- Job: holds a delivery robot's 4 kg battery down in its cradle, over sills and ramps.
- Datum: the battery's middle; x across, y along, z up. The battery is 150 x 260 x 75 mm.
- The cradle's lips end at z = 0. The robot's bottom plate lies over them from z = 1.5, with an opening of 158 x 261 mm.
- Four M4 screws come up through the cradle's lips at (±89, ±100) into nuts in that plate.
- Two foam pads, 15 x 200 x 5 mm, lie along the battery's top at x = ±62. Squeezed by 1.5 mm, they press with 150 N each.
- The battery's plug stands on its top from y = 118 outward and must stay free.
- Brackets under the plate begin at x = ±101.
- Dry indoor use; 3,000 a year.

The clamp has to fill the 1.5 mm between cradle and plate, so I make it of 1.5 mm sheet and let its lips be the packing. The four screws then clamp both halves at once.

It is a laser-cut and bent S355 channel, zinc plated. Inside it is 41 mm deep: 37.5 to the battery's top, plus 5 of pad, less 1.5 of squeeze. Only the pads touch the top, so they take up the tolerances. The walls stand 151 mm apart, which leaves the battery 0.5 mm a side, and measure 154 mm outside, which passes the plate's opening.

Two 80 x 56 mm windows lighten the middle, clear of the pads. Between and beside them 230 - 2 x 56 = 118 mm of sheet remain. Each pad presses 13.5 mm from its wall, so that section bears 150 x 13.5 / (118 x 1.5² / 6) = 46 MPa, about an eighth of this steel's yield. A length of 230 mm ends the clamp at y = 115, short of the plug.

The part in OpenSCAD (millimetres):

```openscad
// Battery clamp. The upper half: its lips seat on the cradle's, and it presses on the battery only through its pads.
//
// Drawn upside down: z = 0 is the battery's middle, and the clamp is turned by 180 degrees about y to stand in the robot.

$fn = 96;
eps = 0.1;

BATTERY = [150, 260, 75];
CRADLE_T = 1.5;
CRADLE_BOLTS = [[89, -100], [89, 100]];
BATTERY_PAD = [15, 200, 5];
BATTERY_PAD_SQUEEZE = 1.5;
CLAMP_DEPTH = BATTERY[2] / 2 + BATTERY_PAD[2] - BATTERY_PAD_SQUEEZE;

depth = CLAMP_DEPTH;
t = CRADLE_T;
half = 115;
floor_z = -depth - t;
side = BATTERY[0] / 2 + 0.5 - t;
rise = depth - 3 * t;
lip = 19;

// Sheet is bent at an inside radius of its thickness.
wall_bend = [side, floor_z + 2 * t];
lip_bend = [side + 3 * t, floor_z + 2 * t + rise];

function arc(centre, r, from, to, steps = $fn / 4) =
    [for (i = [0 : steps])
        let (a = from + (to - from) * i / steps)
        centre + r * [cos(a), sin(a)]];

// Floor, wall and lip on the right, seen along y.
module half_profile() {
    polygon(concat(
        [[-eps, floor_z]],
        arc(wall_bend, 2 * t, -90, 0),
        arc(lip_bend, t, 180, 90),
        [[lip_bend[0] + lip, -t], [lip_bend[0] + lip, 0]],
        arc(lip_bend, 2 * t, 90, 180),
        arc(wall_bend, t, 0, -90),
        [[-eps, floor_z + t]]
    ));
}

module slot_overall(length, width) {
    hull()
        for (k = [1, -1])
            translate([k * (length - width) / 2, 0])
                circle(d = width);
}

module pierce_plate(points, d) {
    for (k = [1, -1], p = points)
        translate([k * p[0], p[1], -50])
            cylinder(d = d, h = 100);
}

module cradle() {
    difference() {
        rotate([90, 0, 0])
            linear_extrude(height = 2 * half, center = true) {
                half_profile();
                mirror([1, 0]) half_profile();
            }
        for (y = [-50, 50])
            translate([0, y, floor_z - eps])
                linear_extrude(height = t + 2 * eps)
                    slot_overall(80, 56);
        pierce_plate(CRADLE_BOLTS, 4.5);
    }
}

cradle();
```
